This cell carries an eyepiece's lenses and moves 2.1 mm each way to focus, in under one turn. Heights are in mm from its front end.

Two 25 mm lenses and their spacer lie between 7.8 and 26.7, with 23 clear behind them. A lock ring and a stop ring, both M26 x 0.5, screw in from the front. Outside is a fixed sleeve: a three-start thread of 6 lead, 30.1 over its grooves and 28.7 inside, from 2 to 9, then a smooth 30.5 bore to 17. An O-ring 28 x 1.5 at 13.8 must seal in that bore with light drag. Three M2 set screws clamp a finger ring at 22. A rubber eyecup has a 28 mm bead, 1.8 wide, at 24.

Fingers may put 1 N m on it at the stops. It works in rain and must keep stray light down; 10,000 a year.

Lens bores and focusing thread must share one axis, so the cell is turned from 6061-T6 tube, with its fits cut in one chucking, and black anodised against glare.

The thread is 30 mm over its crests and 8 mm long. With one start of 6 mm lead it would engage for about a turn or less; three starts spread the load round it. Behind it a 30.45 mm land runs in the sleeve's smooth bore with 0.05 mm of play and keeps the cell square.

The O-ring groove is 27.8 mm across. That leaves 1.35 mm for a 1.5 mm cord, a squeeze of a tenth. The lens bore is 25.1 mm and ends at a 23 mm lip, with a shallow groove for sealant round the eye lens. The wall is thinnest, 1 mm, where the front thread's bore passes under the relief behind the focusing thread. There 1 N m causes only about 0.9 MPa of shear.

The model, in CadQuery:

```python
"""Eyepiece cell."""

from math import radians, tan
import cadquery as cq

WALL = 2.2
SHOULDER = [(63, 0, 9.5, 80.3, -45.3, 9.5, 2.5), (71, 0, 10.1, 78.2, -44.7, 8.5, 2.5), (77, 0, 10.8, 76, -44, 7.5, 2), (81, 0, 12, 73, -42.8, 6, 1.5), (83, 0, 14, 69.5, -41, 3.5, 1)]
BACK = SHOULDER[-1][0]
FOCUS_Y = BACK - WALL
EYE_Y = 88
LOCK_THREAD = 26
LAND_D = 30.45
SLEEVE_D = 36
HELIX_D = 30
HELIX_ROOT = 28.6
HELIX_TIP = 0.85
HELIX_ANGLE = 30
LEAD = 6
STARTS = 3
FIELD_LENS = FOCUS_Y + 15 - EYE_Y
HELIX_END = 8
LAND_AT = 11.5
SEAL_AT = 13.8
CUP_AT = 24
EYE_H = 28
DOUBLET_SEAT = FIELD_LENS + 18.9
EYE_GROOVES = [(28, HELIX_END, LAND_AT), (27.8, SEAL_AT - 1, SEAL_AT + 1), (28, CUP_AT, CUP_AT + 1.8)]  # the second squeezes its O-ring by a tenth
SEALANT = (25.9, 18.5, 20)  # groove for the bead of sealant round the eye lens
EYE_OUT = [(HELIX_D - 1.6, 0), (HELIX_D, 0.8), (HELIX_D, LAND_AT - 1), (LAND_D, LAND_AT - 1), (LAND_D, EYE_H - 0.3), (LAND_D - 0.6, EYE_H)]
EYE_IN = [(LOCK_THREAD, 0), (LOCK_THREAD, FIELD_LENS + 0.4), (25.1, FIELD_LENS + 0.4), (25.1, DOUBLET_SEAT), (23, DOUBLET_SEAT), (23, EYE_H - 0.5), (24, EYE_H)]


def turned(outside):
    """A round piece from (diameter, height) corners."""
    points = [(0, outside[0][1]), *[(d / 2, z) for d, z in outside], (0, outside[-1][1])]
    return cq.Workplane("XZ").polyline(points).close().revolve(360, (0, 0, 0), (0, 1, 0))


def ring(outer, inner, height, z=0):
    return cq.Workplane("XY", origin=(0, 0, z)).circle(outer / 2).circle(inner / 2).extrude(height)


def helicoid(root, mouth, start, end):
    """The grooves of the focusing thread between two heights, one turn each."""
    flank = HELIX_TIP / 2 + abs(mouth - root) / 2 * tan(radians(HELIX_ANGLE / 2))
    groove = (
        cq.Workplane("XZ")
        .polyline([(root / 2, -HELIX_TIP / 2), (mouth / 2, -flank), (mouth / 2, flank), (root / 2, HELIX_TIP / 2)])
        .close()
        .sweep(cq.Workplane(obj=cq.Wire.makeHelix(LEAD, LEAD, root / 2)), isFrenet=True)
        .val()
    )
    return cq.Workplane("XY").newObject(
        [groove.moved(cq.Location((0, 0, z))) for z in range(start - LEAD, end + 1, LEAD // STARTS)]
    )


cell = (
    turned([*EYE_OUT[:2], (HELIX_D, HELIX_END)])
    .cut(helicoid(HELIX_ROOT, HELIX_D + 0.5, 0, HELIX_END))
    .union(turned([(HELIX_D, HELIX_END), *EYE_OUT[2:]]))
    .cut(turned(EYE_IN))
    .cut(turned([(SEALANT[0], z) for z in SEALANT[1:]]))
)
for d, z0, z1 in EYE_GROOVES:
    cell = cell.cut(ring(SLEEVE_D, d, z1 - z0, z0))

result = cell
```
